A finned heat sink stands on the flat lid of an outdoor machine, over a window through which heat is led up to it. Rain and hose water must not reach that window. From the window's centre, the sink's base measures 66 x 50 mm and the window 34 x 32 mm, the longer sides lying the same way. Two blind screw bosses up to 6.2 mm across stand at ±26 mm along the length; they hold the sink 1.4 mm above the lid. We need 20,000 seals a year.

The bosses fix the gap at 1.4 mm, so the seal only has to fill it with some pressure. Closed-cell foam 2 mm thick is squeezed by 30%. It takes up small unevenness in the lid and lets no water through its cells.

The outline is 68 x 50 mm, 1 mm longer than the sink at each end. The window is cut to the lid's 34 x 32 mm, which leaves a 9 mm land along the sides and 17 mm at the ends, of which 10 mm remain across the screw bosses.

Two holes of 6.8 mm clear the bosses, so no foam is caught on top of them and the sink sits square. The bosses are blind, so water that gets into these holes goes no further. All edges are plain cuts through the sheet, so one steel-rule die makes the part in one stroke.

The model, in FreeCAD:

```python
"""Sink gasket. The window's centre lies at x = -136, y = -106, and the length runs along x; z = 0 is the face on the lid."""

import FreeCAD as App
import Part
from FreeCAD import Vector

GASKET_T = 2
MODULE_X = -136
SINK_Y = -106
SINK_SIZE = (66, 50, 32)
SINK_EARS = 26
BLOCK_HEAD = (28, 26)
MID = (2.3, 3.2, 6)


def oblong(x, y, length, width, r, thickness=GASKET_T):
    block = Part.makeBox(length, width, thickness, Vector(x - length / 2, y - width / 2, 0))
    corners = [e for e in block.Edges if e.BoundBox.ZLength > thickness / 2]
    return block.makeFillet(r, corners)


def sink_screws():
    return [(MODULE_X + SINK_EARS, SINK_Y), (MODULE_X - SINK_EARS, SINK_Y)]


def sink_window():
    return oblong(MODULE_X, SINK_Y, BLOCK_HEAD[0] + 6, BLOCK_HEAD[1] + 6, 3)


edge = oblong(MODULE_X, SINK_Y, SINK_SIZE[0] + 2, SINK_SIZE[1], 2)
window = sink_window()
holes = [Part.makeCylinder((MID[2] + 0.8) / 2, GASKET_T, Vector(x, y, 0)) for x, y in sink_screws()]

result = edge.cut([window] + holes)
Part.show(result)
```
